An owner lifts a dust bin out of a floor robot and carries it to the waste. Full, it weighs 0.3 kg; count on three times that when it is jerked. Design the carrying handle, which must fold flat to either side by itself or by hand.

Datum is the pivot axis, across the middle of the bin's cover. The cover has two ears with inner faces at x ±40.25. From each a fixed grooved steel pin, 2 mm in diameter and 2.15 mm over its ridges, points inward to x ±35. The cover's surface is 2.6 mm below the axis, with rests of 3 mm diameter, 2.0 mm below the axis, at x 0 and 24 mm to both sides. The robot's closed lid is 3.2 mm above the axis. The cover ends 29.8 mm from the axis.

Adult fingers should get through it. Dry, dusty, handled a few times a week; 100,000 a year.

A flat bow, 80 mm wide and 27 mm deep, lies on the cover and stands up to be gripped. Inside it leaves 68 x 21 mm, enough for three fingers. The bar is 6 mm wide and 4 mm thick, so folded it rests on the cover's stops and keeps 1.2 mm under the lid, 0.9 mm at the pivots. It is the same on both faces and can fold either way.

At 9 N in the middle, taken as a plain beam, 9 x 74 / 4 = 167 N mm on 4 x 6² / 6 = 24 mm³ gives 7 MPa. ABS bears that easily.

The ends thicken to 4.6 mm round the pins. Their holes are 2.3 mm wide, for free folding, and stop 0.8 mm before the inner face, so no pin end touches a finger. The mould parts through the pivots, and two side pins form the holes. The outer corners have a 22 mm radius.

CAD program (FreeCAD, mm):

```python
"""Bin handle."""

import FreeCAD as App
import Part
from FreeCAD import Vector

SIDES = (1, -1)  # right, left
HANDLE_X = 40
HANDLE_REACH = 27
HANDLE_BAR = 6
HANDLE_T = 4
HANDLE_EYE = 2.3


def rounded_block(x, reach, radius):
    block = Part.makeBox(2 * x, reach, HANDLE_T, Vector(-x, -reach, -HANDLE_T / 2))
    corners = [e for e in block.Edges
               if e.BoundBox.ZLength > HANDLE_T / 2 and e.CenterOfMass.y < -reach / 2]
    return block.makeFillet(radius, corners)


def rod(diameter, start, end):
    """A cylinder on the X axis, with its seam toward -Y, inside the bar."""
    cylinder = Part.makeCylinder(diameter / 2, abs(end - start), Vector(min(start, end), 0, 0), Vector(1, 0, 0))
    cylinder.rotate(Vector(0, 0, 0), Vector(1, 0, 0), 90)
    return cylinder


inner = HANDLE_X - HANDLE_BAR
bail = rounded_block(HANDLE_X, HANDLE_REACH, 22)
handle = bail.cut(rounded_block(inner, HANDLE_REACH - HANDLE_BAR, 22 - HANDLE_BAR))
for side in SIDES:
    handle = handle.fuse(rod(4.6, side * inner, side * HANDLE_X)).removeSplitter()
    handle = handle.cut(rod(HANDLE_EYE, side * (inner + 0.8), side * HANDLE_X))

result = handle
Part.show(result)
```
